The lower hook of a small extension spring, of 0.4 mm wire, needs a fixed point in an aluminium base. The base offers an 8 mm counterbore, 6 mm deep, with an M4 thread 8 mm deep below it. Measured from the base's top face, the wire should be held about 0.65 mm up, on the thread's axis; the spring pulls with up to 3.2 N and swings in one upright plane, from 18 degrees on one side to 34 degrees on the other, so the hook must pass through in that plane. The fixture is wiped with alcohol, and 50 of these are used a year.

The piece is a screw with an eye, turned from 303 bar, with the eye milled on its head and the whole blackened.

A 7 mm head, 5 mm high, fits the counterbore with 0.5 mm all round and ends 1 mm below the base's surface. On it stands a tab 4 mm wide, 1 mm thick and 2.8 mm high, with a 1.5 mm hole 1.1 mm above the head. The wire pulls against the top of the hole, which puts it at the wanted 0.65 mm.

The tab has to face the right way, so the screw is turned in by it and secured with thread locker instead of being tightened hard. Both faces of the tab are alike, so the right angle comes every half turn, and the height is off by 0.35 mm at most.

The shank is 6 mm long. Its last 1.5 mm under the head is a 3 mm neck, so the thread needs no run-out against the head.

CAD program (build123d, mm):

```python
"""Anchor screw. Origin under the head."""

from build123d import *

EDGE, END_CHAMFER = 0.2, 0.4  # on turned pieces
ANCHOR_HEAD_D, ANCHOR_HEAD_H, ANCHOR_SHANK_L = 7, 5, 6
ANCHOR_NECK_D, ANCHOR_NECK_L = 3, 1.5
EYE_W, EYE_T, EYE_H, EYE_HOLE, EYE_Z = 4, 1, 2.8, 1.5, 1.1
UP = (Align.CENTER, Align.CENTER, Align.MIN)


def turned(*steps, bore=0, edge=EDGE):
    """A round piece along z from 0, out of (diameter, length) steps, with the edges of both ends broken."""
    with BuildPart() as piece:
        z = 0
        for d, length in steps:
            with Locations((0, 0, z)):
                Cylinder(d / 2, length, align=UP)
            z += length
        rims = piece.edges().filter_by(GeomType.CIRCLE).group_by(Axis.Z)
        chamfer(rims[0] + rims[-1], edge)
        if bore:
            Hole(bore / 2)
    return piece.part


with BuildPart() as anchor:
    with Locations((0, 0, -ANCHOR_SHANK_L)):
        add(turned((4, ANCHOR_SHANK_L - ANCHOR_NECK_L), (ANCHOR_NECK_D, ANCHOR_NECK_L), (ANCHOR_HEAD_D, ANCHOR_HEAD_H), edge=END_CHAMFER))
    with BuildSketch(Plane.XY.offset(ANCHOR_HEAD_H)):
        Circle(EYE_W / 2)
        Rectangle(EYE_T, EYE_W, mode=Mode.INTERSECT)
    extrude(amount=EYE_H)
    with Locations(Plane.YZ), Locations((0, ANCHOR_HEAD_H + EYE_Z)):
        Hole(EYE_HOLE / 2)

result = anchor.part
```
